- Sealing face on the front of a robot vacuum's polycarbonate dust box. A rubber lip on the moving brush head slides on it, and the dirt passes through.
- Datum: the brush head's hinge line, x rearward, z up, y from the middle.
- Lip: its free edge lies on a cylinder of radius 82.0 about the hinge and wants 0.3 to 0.5 mm of squeeze. At rest it covers y ±41 and z 4 to 29. It travels 8.5 mm up and 3.6 mm down.
- The moving housing sweeps out to radius 79.5.
- Box wall: x 83 at its upper edge, leaning back 0.6 degrees downward, 2 mm thick. Its opening is 70.3 mm wide, from z 11.85 to 25.65, with round corners.
- Suction 2.7 kPa. Grit and hair pass; nothing may catch.
- The joint to the box must be airtight and permanent.
- 50,000 a year.

If the face were flat, the lip would gap or jam as the head swings. So the face is part of a cylinder about the hinge, at radius 81.6, and the squeeze stays 0.4 mm over the whole travel. It also clears the housing by 2.1 mm.

It measures 88 mm across and runs from z −2.5 to 38.5, which holds the lip at both ends of its swing.

I mould it in polycarbonate, like the box, so that the two can be welded ultrasonically. The curved wall is 1.6 mm thick. Behind it a duct with a 2.5 mm wall and two upright ribs reach back to the box. Suction draws the face forward, away from the box, with about 3.4 N (82 x 25 less 68 x 11.5 mm, at 2.7 kPa). The welded duct carries this; the ribs only touch the box, and prop the face against a push.

The passage is about 68 x 11.5 mm and smooth. It ends in a spigot that reaches about 1.75 mm into the box's 2 mm wall, with 0.05 mm a side. This places the shoe for welding, and nothing sticks out inside. The back is trimmed to the wall's 0.6 degree lean.

With a plain flat land, 1.3 mm wide, the weld couldn't be relied on to be airtight, and the spigot has clearance all round. So an energy director, a ridge 0.4 mm high with a 60 degree point, runs along the middle of the duct's land, all round the spigot. It melts first, and its section of 0.11 mm² would cover the land 0.08 mm deep. I weld until the ribs touch the box, which keeps the face at its radius. The half of the melt that is pressed inward finds room in the gap round the spigot (0.05 x 1.75 mm), so that no flash reaches the passage.

CAD program (CadQuery, mm):

```python
"""Inlet shoe. Its face is curved about the brush head's pivots, so that the mouth seal stays on it as the head floats. The hinge line lies at x = -56, z = 20."""

import math

import cadquery as cq

DEEP_DRAFT = 0.6  # tall walls, ribs and towers
ROOT = 0.6
ROLLER_Z = 20
HEAD_PIVOT = (-56, 60)  # x, y of the arms
MOUTH_Y = 34
INLET_Z = (33, 44.5)
SHOE_R, SHOE_T, SHOE_Y, SHOE_Z = 81.6, 1.6, 44, (17.5, 58.5)
BOX_BOTTOM, BOX_RIM = 14.7, 62.3
BOX_X = (27, 116)
DIRECTOR = (1.8, 0.4)  # the weld's ridge: how far outside the inlet it runs, and its height


def rounded(width, height, radius):
    return cq.Sketch().rect(width, height).vertices().fillet(radius)


def swing(r):
    """All that lies within r of the brush head's pivots."""
    return cq.Workplane("XZ").moveTo(HEAD_PIVOT[0], ROLLER_Z).circle(r).extrude(80, both=True)


def inlet(more, x0, x1, draft=0):
    """The inlet's outline, grown by more, drawn from x0 to x1 and narrowing by the draft."""
    outline = rounded(2 * (MOUTH_Y + more), INLET_Z[1] - INLET_Z[0] + 2 * more, 3 + more)
    return (
        cq.Workplane("YZ", origin=(x0, 0, sum(INLET_Z) / 2))
        .placeSketch(outline)
        .extrude(x1 - x0, taper=draft)
    )


def energy_director():
    """A ridge with a 60 degree point, square to the box's leaning wall. It is drawn from the duct's land up to its point."""
    middle, high = DIRECTOR
    root = -0.2
    spread = (high - root) * math.tan(math.radians(30))
    outer = inlet(middle + 0.02 + spread, root, high, 30)
    inner = inlet(middle - 0.02 - spread, root, high, -30)
    return (
        outer.cut(inner)
        .translate((BOX_X[0], 0, 0))
        .rotate((BOX_X[0], 0, BOX_RIM), (BOX_X[0], 1, BOX_RIM), -DEEP_DRAFT)
    )


wall, front = BOX_X[0], HEAD_PIVOT[0] + SHOE_R - 12

rib_z = (INLET_Z[0] - 2, SHOE_Z[1] - 2)
ribs = (
    cq.Workplane("YZ", origin=(front, 0, sum(rib_z) / 2))
    .pushPoints([(-41, 0), (41, 0)])
    .rect(1.6, rib_z[1] - rib_z[0])
    .extrude(wall + 1 - front, taper=DEEP_DRAFT)
)

# the curved plate, with the duct and the ribs rooted on its back
shoe = (
    cq.Workplane("YZ", origin=(front, 0, sum(SHOE_Z) / 2))
    .placeSketch(rounded(2 * SHOE_Y, SHOE_Z[1] - SHOE_Z[0], 3))
    .extrude(wall + 1 - front)
    .intersect(swing(SHOE_R + SHOE_T))
    .union(inlet(2.6, front, wall + 1, DEEP_DRAFT))
    .union(ribs)
    .cut(swing(SHOE_R))
    .edges(cq.selectors.BoxSelector((0, -43, 29), (wall + 0.5, 43, 58), boundingbox=True))
    .fillet(ROOT)
)

# the box's leaning wall
lean = (BOX_RIM - BOX_BOTTOM) * math.tan(math.radians(DEEP_DRAFT))
box = (
    cq.Workplane("XZ")
    .polyline([(wall, BOX_RIM), (200, BOX_RIM), (200, BOX_BOTTOM), (wall + lean, BOX_BOTTOM)])
    .close()
    .extrude(200, both=True)
)

shoe = (
    shoe.cut(box)
    .union(inlet(1.1, wall, wall + 2))
    .union(energy_director())  # as moulded; it melts away in the weld
    .cut(inlet(0.1, front, wall + 2, DEEP_DRAFT))
)

result = shoe
```
